A mower's blade turns in a bowl that keeps feet out and clippings in. This is the bowl's roof, hung under the deck's carrier plate.

All positions are from the blade's axis.
- The blade sweeps a circle of 300 mm diameter. The bowl's side, a rolled band of 1.2 mm steel made to suit, is welded below the roof.
- The nearest body panel is 164 mm away, and the bowl's edge wire adds 1.2 mm to its radius.
- The motor's pilot, 40 mm in diameter, comes through the carrier. Four M6 screws on a 72 mm circle, at 45 degrees to the machine's length, hold the motor from below.
- The carrier has open windows and two M5 threads, 135 mm to the left and right.
- Clippings and small stones strike from below. It is always damp.
- 500 a year.

The carrier has open windows, so the roof must be a closed disc, or clippings would come up through them. A diameter of 318.4 mm puts the inside of the welded band at 158 mm, 8 mm clear of the blade's tips. With the edge wire, the bowl still passes the nearest panel by 3.6 mm.

The carrier does the bearing, so 1.2 mm of S235 is enough for the roof, and it matches the band for an even weld. The 40.3 mm hole fits around the motor's pilot. Four 6.6 mm holes let the motor's screws clamp roof, carrier and motor together. Two 5.5 mm holes, 135 mm out, hold the disc near its edge, where it would otherwise flutter.

It is a flat laser blank with no bends. The finished bowl is powder coated after welding.

The part in CadQuery (millimetres):

```python
"""Guard top."""

import cadquery as cq

CLEAR = {3: 3.4, 4: 4.5, 5: 5.5, 6: 6.6, 8: 9}  # clearance holes
SKIN = 1.2
GUARD_R = 158
GUARD_SCREW_X = 135
BLADE_PCD, BLADE_PILOT = 72, 40  # the motor's face

top = (
    cq.Workplane("XY")
    .circle(GUARD_R + SKIN)
    .circle(BLADE_PILOT / 2 + 0.15)
    .polarArray(BLADE_PCD / 2, 45, 360, 4)
    .circle(CLEAR[6] / 2)
    .extrude(SKIN)
    .cut(
        cq.Workplane("XY")
        .pushPoints([(-GUARD_SCREW_X, 0), (GUARD_SCREW_X, 0)])
        .circle(CLEAR[5] / 2)
        .extrude(SKIN)
    )
)

result = top
```
